A short shaft joins the gearbox of a window cleaning robot to its pad wheel, in spray and damp, carrying 1.3 N m (1.8 at peak) and up to 30 N of thrust away from the glass. Along its axis from the glass, the wheel's socket runs from z 10.5 to 19.2, 8 mm round with four flats in a square 6 mm across, and is held by an M3 screw from the glass side; two 8 x 16 x 5 mm ball bearings sit at z 21 to 26 and 36.5 to 41.5, and between them a plastic gear, z 26.7 to 36, has a 10 mm bore with four flats in a square 8.4 mm across that begin at z 27.7. Yearly need: 60,000.

Spray at the wheel end rules out plain steel, and 303 stainless cuts freely from bar. The shaft is 31 mm long. Both bearing seats are turned in one holding and ground to 8.005 mm, a light press in the bearings, so that they run true to each other.

A 10 mm collar from z 26 to 36.5 spaces the bearings, and its upper end passes the thrust into the upper one. Four flats are milled on the collar for the gear. They stop at z 27.7, and the round part left below is the shoulder that the gear seats on. Being 8.4 mm apart, they miss the 8 mm bearing seat above.

The lower flats, 6 mm apart, carry the wheel's torque. Even at 1.8 N m the twist there stays under 50 MPa. The end is tapped M3, 7.5 mm deep in a 9.5 mm hole.

The model, in build123d:

```python
"""Output shaft."""

from build123d import *

GEAR_SEAT_Z = 27.7
SHAFT_D, SHAFT_Z, SHAFT_FLATS, FLATS_TOP, COLLAR_D, COLLAR_FLATS, SHAFT_CHAMFER = 8.005, 10.5, 6, 19.6, 10, 8.4, 0.4  # ground to k5 for the bearings
TAP_D, TAP_PITCH, TAP_DEPTH, TAP_DRILLED = 3, 0.5, 7.5, 9.5  # M3, for the wheel's screw
BEARING_W = 5
LOWER_Z = 21
UPPER_Z = 36.5
UP = (Align.CENTER, Align.CENTER, Align.MIN)


def section(points):
    """A face in the XZ plane through (x, z) or (x, z, corner radius)."""
    face = Face(Wire.make_polygon([(p[0], 0, p[1]) for p in points]))
    for x, z, radius in (p for p in points if len(p) > 2):
        face = face.fillet_2d(radius, [face.vertices().sort_by_distance((x, 0, z))[0]])
    return face


def turned(points):
    return Solid.revolve(section(points), 360, Axis.Z)


r, collar, top, seat, c = SHAFT_D / 2, COLLAR_D / 2, UPPER_Z + BEARING_W, LOWER_Z + BEARING_W, SHAFT_CHAMFER
with BuildPart() as shaft:
    add(turned([(TAP_D / 2 + c, SHAFT_Z), (r - c, SHAFT_Z), (r, SHAFT_Z + c), (r, seat), (collar - c / 2, seat), (collar, seat + c / 2), (collar, UPPER_Z - c), (collar - c, UPPER_Z),
                (r, UPPER_Z), (r, top - c), (r - c, top), (0, top), (0, SHAFT_Z + TAP_D / 2 + c)]))
    for flats, low, high in ((SHAFT_FLATS, SHAFT_Z - 1, FLATS_TOP), (COLLAR_FLATS, GEAR_SEAT_Z, top)):
        with Locations((0, 0, low)), PolarLocations(flats / 2 + 2, 4):
            Box(4, 2 * COLLAR_D, high - low, align=UP, mode=Mode.SUBTRACT)
    with Locations((0, 0, SHAFT_Z)):
        Cylinder(TAP_D / 2, TAP_DEPTH, align=UP, mode=Mode.SUBTRACT)
        Cylinder((TAP_D - TAP_PITCH) / 2, TAP_DRILLED, align=UP, mode=Mode.SUBTRACT)

result = shaft.part
```
